Three filament bulbs must light 23 marks round the three knobs of a heater panel, and this part takes the light there. Datum: middle knob axis, x right, y up seen from the rear; depth is rearward from the panel's face.

- Knob axes are at x = -75, 0 and 75 mm. A sleeve of 12.4 mm stands round each.
- Marks are windows of 14.6 x 2.2 mm through the face, lying radially with their middles at 17 mm radius. Left: 0 to 180 degrees, every 45. Middle: -30 to 210, every 20. Right: 30 to 150, every 30. Their inner ends also light the knobs' pointers.
- Bulbs, 5 mm across and 1.2 W, stand at (-45,-11), (31.5,14) and (90,27), from 7 to 21.5 mm deep.
- Buttons at (±37.5,1.5) pass through, 20.4 x 11 mm.
- Bosses for 2.9 mm screws are at y = -20 below each axis, their faces 9.5 mm deep.

The surroundings reach 70 °C. Make 150,000 a year.

One clear plate can feed all 23 marks from three bulbs if each filament stands in a hole and lights the plate through its edge. The holes are 8 mm, which leaves 1.5 mm of air round the glass. So close to a hot bulb, in 70 °C, acrylic could soften; I choose polycarbonate.

The plate is 3 mm thick and lies on the bosses. At each mark a blade of 14 x 1.6 mm runs 9.5 mm forward to the panel's face. Behind each blade two 45 degree cones are sunk into the plate's rear and turn the light into it. They are 0.9 mm deep near a bulb and 2.1 mm at the far marks, so that the distant ones catch more of what is left. Two of these, the left knob's marks at 135 and 180 degrees, also lie in the shadow of its sleeve: the straight lines from the nearest bulb to their outer cones pass 5.5 and 4.5 mm from the knob's axis, and the opening's radius is 6.5 mm. They live mostly on light that the plate's edges throw back, so they may be dimmer than the rest. Light a milled sample before the tool is cut; if they are too dim, sink their cones to 2.5 mm.

A lobe reaches out to the right-hand bulb, which stands outside the plate's rounded end. Openings clear the sleeves by 0.3 mm all round and let the buttons through. The tool is polished and opens straight along the blades.

The part in FreeCAD (millimetres):

```python
"""Light guide. Each filament stands in a hole of the plate and lights it edgewise. Cones of 45 degrees turn the light forward into
a blade at each click, which shows as a tick and, under the knob, lights the pointer; the far cones are deeper.
x and y start at the middle knob's axis; z points to the rear, and the panel's face is at z = -36."""

from math import dist, radians, tan

import FreeCAD as App
import Part
from FreeCAD import Vector

WALL = 2
DRAFT = 0.6
DEPTH = 34
KNOB_PITCH = 75
CAM, TEMP, FAN = (-KNOB_PITCH, 0), (0, 0), (KNOB_PITCH, 0)
CLICKS = CAM_CLICKS, TEMP_CLICKS, FAN_CLICKS = range(-180, 1, 45), range(-120, 121, 20), range(0, 121, 30)
POINTERS = [90 - (clicks[0] + clicks[-1]) / 2 for clicks in CLICKS]  # each points straight up in the middle of its range
AXES = (CAM, TEMP, FAN)
FRONT = -DEPTH - WALL
SLEEVE_R = 6.2
BUTTONS = [(-KNOB_PITCH / 2, 1.5), (KNOB_PITCH / 2, 1.5)]
BUTTON_SIZE = (18, 11)
BUTTON_EAR = 1.2
GUIDE_Z, GUIDE_FRONT, GUIDE_R, LAMP_ROOM = -23.5, -26.5, 27, 4
TICK_R, TICK, CONES = 17, (14, 1.6), (-5.2, 4.5)  # a tick's middle and size, and its two cones along it
TICKS = [
    App.Placement(Vector(*at, 0), App.Rotation(Vector(0, 0, 1), pointer + click))
    * App.Placement(Vector(TICK_R, 0, 0), App.Rotation())
    for at, clicks, pointer in zip(AXES, CLICKS, POINTERS)
    for click in clicks
]
GUIDE_SCREWS = [(x, -20) for x, _ in AXES]
SCREW_HOLE = 3.2
BULBS = [(-45, -11), (31.5, 14), (90, 27)]

thickness = GUIDE_Z - GUIDE_FRONT


def slot(start, end, r):
    a, b = Vector(*start, GUIDE_FRONT), Vector(*end, GUIDE_FRONT)
    along = (b - a) * (r / (b - a).Length)
    side = Vector(-along.y, along.x, 0)
    edges = [
        Part.Arc(a + side, a - along, a - side).toShape(),
        Part.LineSegment(a - side, b - side).toShape(),
        Part.Arc(b - side, b + along, b + side).toShape(),
        Part.LineSegment(b + side, a + side).toShape(),
    ]
    return Part.Face(Part.Wire(edges)).extrude(Vector(0, 0, thickness))


lamp_arm = slot(FAN, BULBS[2], LAMP_ROOM + 2.5)
buttons = []
for x, y in BUTTONS:
    length, width = BUTTON_SIZE[0] + 2 * BUTTON_EAR + 1, BUTTON_SIZE[1] + 1
    button = Part.makeBox(length, width, thickness, Vector(x - length / 2, y - width / 2, GUIDE_FRONT))
    upright = [edge for edge in button.Edges if edge.BoundBox.ZLength > thickness / 2]
    buttons.append(button.makeFillet(2.5, upright))
guide = slot(CAM, FAN, GUIDE_R).fuse(lamp_arm).removeSplitter().cut(buttons)
for places, r in ((BULBS, LAMP_ROOM), (AXES, SLEEVE_R + 0.3), (GUIDE_SCREWS, SCREW_HOLE / 2)):
    holes = [Part.makeCylinder(r, thickness, Vector(*at, GUIDE_FRONT)) for at in places]
    guide = guide.cut(holes)

# the wedge narrows along y, which then turns to the front
x, y = TICK[0] / 2, TICK[1] / 2
inset = (GUIDE_FRONT - FRONT) * tan(radians(DRAFT))
tick = Part.makeWedge(-x, -GUIDE_FRONT, -y, inset - y, inset - x, x, -FRONT, y, y - inset, x - inset)
tick.rotate(Vector(0, 0, 0), Vector(1, 0, 0), -90)
ticks = []
for place in TICKS:
    blade = tick.copy()
    blade.Placement = place * tick.Placement
    ticks.append(blade)
guide = guide.fuse(ticks)

places = [place.multVec(Vector(r, 0, 0)) for place in TICKS for r in CONES]
cones = []
for at in places:
    depth = round(0.6 + min(dist((at.x, at.y), bulb) for bulb in BULBS) / 35, 1)
    cones.append(Part.makeCone(depth + 0.1, 0.1, depth, Vector(at.x, at.y, GUIDE_Z), Vector(0, 0, -1)))
guide = guide.cut(cones)

result = guide.removeSplitter()
Part.show(result)
```
